On each side of a tracked pool robot, a cover must carry the outer end of the track pulley and keep two guide wheels on their posts. Taking the pulley's axis and the track's inner edge as datum, the pulley's ball bearing (20 x 32 x 7 mm) has its outer face 26.5 mm out; the guide posts stand ±67.5 mm along and 11 mm below, each with a tapered bore of about 30.6 mm, a screw boss whose face is 10 mm out, and a 35 x 47 x 7 mm bearing ending 18 mm out. The track's lugs sweep a 36.6 mm radius round the pulley and leave downward, an outer panel limits the depth to 31 mm and is held by the 3.9 mm post screws, through two bosses of its own that reach into the posts and end 12 mm out, the bearing load is about 80 N in service and up to 200 N in a stall, and 80,000 covers a year work in sandy, chlorinated water.

Position comes first, because this cover sets the pulley's outer bearing. Two cups reach into the post bores and centre it. They have 0.25 mm of play a side, which four slim crush ribs on each cup take up. The post screws clamp the cups' 2 mm floors on the bosses, so no extra fasteners are needed.

A hollow spigot carries the bearing's inner ring. A round groove at its shoulder lets the ring seat squarely without a sharp notch at the root. Rings round the cups stop 0.1 mm short of the guide bearings and keep them on their posts.

The shell is injection moulded in polycarbonate, for toughness, with a 2 mm wall. It follows three lobes, 49 mm in radius round the pulley and 37.5 mm round the guides, and is open below for the track. Spigot, cups and rings all point along the mould's opening, so it needs no slides.

The model, in CadQuery:

```python
"""Drive cover. Clear; it carries the pulley's bearing and holds the guide wheels. Two cups centre it in their posts, where the post screws clamp it.
The pulley's axis lies at x = 0, z = 136 and the track's inner edge at y = 170; X runs along the track, Y outward and Z up."""

import math
import cadquery as cq

ROOT = 0.8
PLAY = 0.25  # a side, of the cups in the posts' bores
GRIP = 0.03  # a side, by which the crush ribs are oversize in the posts' bores
CLEAR = 4.4
PULLEY_Z = 136
GUIDE_X, GUIDE_Z = 67.5, 125
TRACK_Y, TRACK_W = 170, 24  # inner edge, width
FLANGE = 2
FLANGE_Y = TRACK_Y + TRACK_W + 0.5
PULLEY_BEARING = (20, 32, 7)  # ISO 15 size 6804
GUIDE_BEARING = (35, 47, 7)  # ISO 15 size 6807
GUIDE_SEAT_Y, POST_BORE = 181, 30.6
POST_BOSS_Y = 180
LOBE_R = (49, 37.5)  # clear cover, round the pulley and round the guide wheels
CLEAR_Y, CLEAR_WALL, CLEAR_LOW = 199.5, 2, 92
WELL_SEAT_Y = POST_BOSS_Y + CLEAR_WALL


def tan(degrees):
    return math.tan(math.radians(degrees))


def polar(r, degrees):
    return r * math.cos(math.radians(degrees)), r * math.sin(math.radians(degrees))


def band(circles, inset=0):
    """A band laid anticlockwise round circles (u, v, radius; negative where it bends the other way): each arc's start and sweep."""
    headings = []
    for (u0, v0, r0), (u1, v1, r1) in zip(circles, circles[1:] + circles[:1]):
        headings.append(math.degrees(math.atan2(v1 - v0, u1 - u0) - math.asin((r1 - r0) / math.hypot(u1 - u0, v1 - v0))))
    return [(u, v, r - inset, headings[k - 1], (headings[k] - headings[k - 1]) % 360 - 360 * (r < 0)) for k, (u, v, r) in enumerate(circles)]


def on_arc(arc, share):
    u, v, r, heading, sweep = arc
    du, dv = polar(r, heading + share * sweep - 90)
    return u + du, v + dv


def lobes(y, inset=0):
    """The three-lobed outline of a clear cover at y, open toward the track below."""
    big, small = LOBE_R
    apart, way = math.hypot(GUIDE_X, GUIDE_Z - PULLEY_Z), math.degrees(math.atan2(GUIDE_Z - PULLEY_Z, GUIDE_X))
    notch = polar(big + 4.1, way + math.degrees(math.acos(((big + 4.1) ** 2 + apart**2 - (small + 4.1) ** 2) / (2 * (big + 4.1) * apart))))
    right = [(GUIDE_X + small - 14, 50, 14), (GUIDE_X, GUIDE_Z, small), (notch[0], PULLEY_Z + notch[1], -4)]
    arcs = band([*right, (0, PULLEY_Z, big), *[(-u, v, r) for u, v, r in reversed(right)]], inset)
    outline = cq.Workplane("XZ", origin=(0, y, 0)).moveTo(*on_arc(arcs[-1], 1))
    for arc in arcs:
        outline = outline.lineTo(*on_arc(arc, 0)).threePointArc(on_arc(arc, 0.5), on_arc(arc, 1))
    return outline.close().val()


def lobed(inset, y0, y1):
    """The three-lobed outline extruded from y0 to y1, narrowing by 3 degrees."""
    return cq.Workplane(obj=cq.Solid.makeLoft([lobes(y0, inset), lobes(y1, inset + (y1 - y0) * tan(3))], True))


def clear_body(inset=0):
    root = TRACK_Y - 1.4 - (inset > 0)
    return lobed(inset, root, CLEAR_Y - inset).faces(">Y").edges().fillet(7 - inset)


def post_bore(y):
    """The radius of the tapered bore in a guide wheel's post."""
    return POST_BORE / 2 - (GUIDE_SEAT_Y + 8 - y) * tan(0.6)


def guide_cup(inset=0):
    floor, r = POST_BOSS_Y + inset, lambda y: post_bore(y) - PLAY - inset
    return (
        cq.Workplane("XY", origin=(GUIDE_X, 0, GUIDE_Z))
        .polyline([(0, floor), (r(floor), floor), (r(CLEAR_Y), CLEAR_Y), (0, CLEAR_Y)])
        .close()
        .revolve(360, (0, 0, 0), (0, 1, 0))
        .faces("<Y")
        .edges()
        .fillet(1)
    )


inside, foot = CLEAR_Y - CLEAR_WALL, GUIDE_X + LOBE_R[1]
root = TRACK_Y - 1.4

cover = clear_body().union(lobed(-1.2, root, TRACK_Y + 0.1)).cut(clear_body(CLEAR_WALL))
low = [(130, 20), (130, 101.5), (foot - 12, 101.5), (foot - 12, CLEAR_LOW)]
cover = cover.cut(
    cq.Workplane("XZ", origin=(0, FLANGE_Y + 1, 0))
    .polyline(low + [(-x, z) for x, z in reversed(low)])
    .close()
    .extrude(FLANGE_Y + 1 - 160)
)
cover = cover.cut(cq.Workplane("XY", origin=(-130, 160, 20)).box(260, 50, CLEAR_LOW - 20, centered=False))

# flares at the two ends, kept outside the cover's wall
between_feet = (
    cq.Workplane("XY")
    .polyline([(0, root - 1), *[(foot - 0.1 - (y - root) * tan(3), y) for y in (root - 1, CLEAR_Y)], (0, CLEAR_Y)])
    .close()
    .extrude(110)
)
flare = (
    cq.Workplane("ZX", origin=(0, root, 0))
    .polyline([(101.45, foot - 2.6), (100.3, foot + 5), (102.8, foot + 5), (104.5, foot - 2.6)])
    .close()
    .extrude(CLEAR_Y - 6 - root, taper=1.2)
    .cut(between_feet)
)
cover = cover.union(flare).union(flare.mirror("YZ"))
cover = (
    cover.edges()
    .filter(lambda e: abs(e.Center().x) > foot - 2 and 103 < e.Center().z < 105 and TRACK_Y + 5 < e.Center().y < CLEAR_Y - 12)
    .fillet(ROOT)
)

bore, _, width = PULLEY_BEARING
seat = FLANGE_Y + FLANGE
relief = seat + 0.7  # a round groove in the bearing's shoulder
lean = math.atan2(0.1, 0.7)  # of the groove's outer side
reach = 0.6 * math.tan((math.pi / 2 - lean) / 2)
spigot = (
    cq.Workplane("XY", origin=(0, 0, PULLEY_Z))
    .moveTo(0, seat - width)
    .lineTo(bore / 2 - 0.6, seat - width)
    .lineTo(bore / 2 - 0.01, seat - width + 0.6)
    .lineTo(bore / 2 - 0.01, relief - 0.6)
    .tangentArcPoint((0.6, 0.6))
    .lineTo(bore / 2 + 1.2 - reach, relief)
    .tangentArcPoint((reach + reach * math.sin(lean), -reach * math.cos(lean)))
    .lineTo(bore / 2 + 1.3, seat)
    .lineTo(bore / 2 + 2, seat)
    .lineTo(bore / 2 + 2, inside + 1)
    .lineTo(0, inside + 1)
    .close()
    .revolve(360, (0, 0, 0), (0, 1, 0))
)
cover = cover.union(spigot)
cover = cover.edges(cq.selectors.NearestToPointSelector((0, inside, PULLEY_Z))).fillet(ROOT)
cover = cover.cut(
    cq.Workplane("XZ", origin=(0, CLEAR_Y, PULLEY_Z)).circle((bore - 4.5) / 2).extrude(CLEAR_Y - seat + width, taper=1)
)

bore, _, width = GUIDE_BEARING
ring = (
    cq.Workplane("XY", origin=(GUIDE_X, 0, GUIDE_Z))
    .polyline(
        [
            (bore / 2 + 0.3, GUIDE_SEAT_Y + width + 0.1),
            (bore / 2 + 2.1, GUIDE_SEAT_Y + width + 0.1),
            (bore / 2 + 2.25, inside + 1),
            (bore / 2 + 0.15, inside + 1),
        ]
    )
    .close()
    .revolve(360, (0, 0, 0), (0, 1, 0))
)
cup = guide_cup()
cover = cover.union(ring).union(ring.mirror("YZ")).union(cup).union(cup.mirror("YZ"))
cover = (
    cover.edges()
    .filter(lambda e: (cq.Vector(abs(e.Center().x), e.Center().y, e.Center().z) - cq.Vector(GUIDE_X, inside, GUIDE_Z)).Length < 0.05)
    .fillet(ROOT)
)

crush = [polar(post_bore(inside + 1) - 1 + GRIP, angle) for angle in (60, 120, 240, 300)]  # ribs that take up the cups' play
cover = cover.union(
    cq.Workplane("XZ", origin=(0, inside + 1, GUIDE_Z))
    .pushPoints([(x + u, v) for x in (-GUIDE_X, GUIDE_X) for u, v in crush])
    .circle(1)
    .extrude(inside - POST_BOSS_Y, taper=0.6)
)
well = guide_cup(CLEAR_WALL)
cover = cover.cut(well).cut(well.mirror("YZ"))
cover = cover.cut(
    cq.Workplane("XZ", origin=(0, WELL_SEAT_Y, GUIDE_Z))
    .pushPoints([(-GUIDE_X, 0), (GUIDE_X, 0)])
    .circle((CLEAR + 0.4) / 2)
    .extrude(CLEAR_WALL)
)

result = cover
```
